Across the top of a laptop frame on a soccer robot, this bar joins two legs, two rear struts and the bracket of a camera head weighing about 0.5 kg. With x from the robot's centreline, y forwards from the struts' front faces and z from the common line of M4 bolts, the camera bracket and braces meet it at x = ±53, the struts at ±102 and the legs at ±165; the laptop's underside stands at y = 14, and 30 mm straps pass over the bar at x = ±124 on their way across the laptop's upper edge at z = 18. In a knock each leg pushes its end back with 44 N, and two bars a year are wanted.

The ends overhang the struts by 63 mm, so a knock bends the bar at the strut's bolt hole with 44 N x 63 mm = 2.8 N m. As a flat strip, 26 mm high and 2 mm thick, it would reach about 195 MPa, just past the yield point of 5052-H32.

Bending the top edge forward into a flange cuts this to about 28 MPa. The flange reaches y = 14, right up to the laptop's underside, so it backs the laptop along its width. The straps turn over the rounded bend instead of a sheet edge, and from there rise clear of the flange to the laptop's upper edge, 4 mm above the bar's top.

One laser-cut blank and one bend make the part, with a 2 mm inside radius that this alloy accepts. Its edges are broken afterwards, because webbing runs down the rear face and over the lower one.

The bar is 358 mm long, which covers both legs, and all six holes sit on one line 14 mm below its top. A shallow notch 32 mm wide is cut in the middle of the lower edge.

CAD program (build123d, mm):

```python
"""Top bar. Its face is y = 0 and its top z = 0."""

import math
from build123d import *

SHEET, BEND_R = 2, 2
CLEAR = {3: 3.4, 4: 4.5, 5: 5.5, 6: 6.6}
LAPTOP_Y = 58
BAR_Y, BAR_W, BAR_H, Z_BAR, BAR_NOTCH = 44, 358, 26, 412, 32
Z_BAR_SCREWS, BRACE_X, STRUT_SCREW_X, LEG_SCREW_X = 398, 53, 102, 165


def sin(angle):
    return math.sin(math.radians(angle))


def cos(angle):
    return math.cos(math.radians(angle))


UP = (0, 0, 1)
AHEAD = (0, 1, 0)


def paired(*points):
    """Each point of the right half, and its image on the left."""
    return [(side * x, *rest) for x, *rest in points for side in (1, -1)]


def holes(d, points):
    """Round holes in the open sketch."""
    with Locations(*points):
        Circle(d / 2, mode=Mode.SUBTRACT)


def flange(start, end, out, rise, leg, angle=90, sheet=SHEET, radius=BEND_R):
    """A bend and its flat leg on the sheet's edge from start to end, which lie on the inside of the bend."""
    plane = Plane(origin=start, x_dir=out, z_dir=Vector(out).cross(Vector(rise)))
    at = lambda r, a, run=0: (r * sin(a) + run * cos(a), radius - r * cos(a) + run * sin(a))
    inner, outer = radius, radius + sheet
    with BuildSketch(plane) as section:
        with BuildLine():
            ThreePointArc(at(inner, 0), at(inner, angle / 2), at(inner, angle))
            Polyline(at(inner, angle), at(inner, angle, leg), at(outer, angle, leg), at(outer, angle))
            ThreePointArc(at(outer, angle), at(outer, angle / 2), at(outer, 0))
            Line(at(outer, 0), at(inner, 0))
        make_face()
    return Solid.extrude(section.sketch.face(), Vector(end) - Vector(start))


BEND = BEND_R + SHEET

with BuildPart() as bar:
    with BuildSketch(Plane.XZ):
        with Locations((0, -BAR_H)):
            Rectangle(BAR_W, BAR_H - BEND, align=(Align.CENTER, Align.MIN))
            RectangleRounded(BAR_NOTCH, 6, 2, mode=Mode.SUBTRACT)
        holes(CLEAR[4], paired(*[(x, Z_BAR_SCREWS - Z_BAR) for x in (BRACE_X, STRUT_SCREW_X, LEG_SCREW_X)]))
    extrude(amount=SHEET, dir=AHEAD)
    add(flange((-BAR_W / 2, SHEET, -BEND), (BAR_W / 2, SHEET, -BEND), UP, AHEAD, LAPTOP_Y - BAR_Y - BEND))

result = bar.part
```
